The support posts of a patient lift's handrails end in brackets, each held by two M6 x 12 screws. The brackets are 4 mm thick where the screws pass. Some sit on a flat box-section wall 4 mm thick, others on the crown of a round tube, 35 mm outside with a 3 mm wall. Neither wall holds enough thread, and the round one gives the bracket no flat to sit on.

Design one insert that solves this in both places. The hole in the wall can be drilled to suit you, and there is 25 mm of depth behind the outer surface. Allow for 800 N of pull on each screw. Steel tubes are welded first and powder-coated later. We use 800 a year.

An M6 x 12 screw reaches 8 mm past the bracket, so I make the bush 10 mm long and tap it right through. All 8 mm then engage, where the bare wall would offer 3 or 4 mm. At 800 N the screw itself sees only 40 MPa.

The bush is turned from S355, which welds readily to the tubes. Its diameter of 11.8 mm drops into a 12 mm drilled hole. The outer face is set level with the round tube's crown; 6 mm to the side the tube has already fallen away by 1 mm, so the bush gives the bracket its flat seat.

Both ends have a 1.5 mm chamfer. At the outer end this holds the weld, which can be dressed flush under the bracket. The lathe leaves only a pilot hole, and the thread is cut after welding, when heat can no longer distort it.

The model, in build123d:

```python
"""Clevis bush. Gives a clevis screw its length of thread in the tube's thin wall, and the clevis a flat seat"""

import math
from collections import namedtuple
from build123d import *

LOW = (Align.CENTER, Align.CENTER, Align.MIN)
DOWN = (0, 0, -1)
Bore = namedtuple("Bore", "at along d depth thread pitch point mouth", defaults=(0, 0, False, 0))  # thread: the tapped length; point: it ends in the drill's cone; mouth: across its countersink
PITCH = {2: 0.4, 3: 0.5, 4: 0.7, 5: 0.8, 6: 1, 8: 1.25, 10: 1.5, 12: 1.75}


def tan(a):
    return math.tan(math.radians(a))


def tapped(at, along, d, depth, thread=None, pitch=None):
    return Bore(at, along, d, depth, thread or depth, pitch or PITCH[d])


def facing(point, z_dir, x_dir=None):
    """A place at point, with the piece's z along z_dir."""
    return Plane(origin=point, x_dir=x_dir, z_dir=z_dir).location


WELD_CHAMFER = 1.5  # holds a seam that is dressed flush
CLEVIS_BUSH_D, CLEVIS_BUSH_L = 12, 10


def drill(holes):
    """Takes the holes out of the piece that is being built. A thread is drawn at its major diameter."""
    for hole in holes:
        with Locations(facing(hole.at, hole.along)):
            Cylinder((hole.d - hole.pitch) / 2, hole.depth, align=LOW, mode=Mode.SUBTRACT)
            if hole.thread:
                Cylinder(hole.d / 2, hole.thread, align=LOW, mode=Mode.SUBTRACT)
            if hole.point:
                with Locations((0, 0, hole.depth)):
                    Cone(hole.d / 2, 0, hole.d / 2 / tan(59), align=LOW, mode=Mode.SUBTRACT)
            if hole.mouth:
                Cone(hole.mouth / 2, 0, hole.mouth / 2, align=LOW, mode=Mode.SUBTRACT)


def chamfered(d, z0, z1, c=0.5):
    """The corners of one diameter with both ends broken; a negative c is for a bore."""
    return [(d - 2 * c, z0), (d, z0 + abs(c)), (d, z1 - abs(c)), (d - 2 * c, z1)]


CLEVIS_BUSH = chamfered(CLEVIS_BUSH_D - 0.2, -CLEVIS_BUSH_L, 0, WELD_CHAMFER)
CLEVIS_BUSH_HOLES = [tapped((0, 0, 0), DOWN, 6, CLEVIS_BUSH_L)]
outer = CLEVIS_BUSH
inner = None
holes = CLEVIS_BUSH_HOLES

inner = inner or [(0, outer[0][1]), (0, outer[-1][1])]
with BuildPart() as piece:
    with BuildSketch(Plane.XZ):
        Polygon(*[(d / 2, z) for d, z in outer + inner[::-1]], align=None)
    revolve(axis=Axis.Z)
    drill(holes)

result = piece.part
```
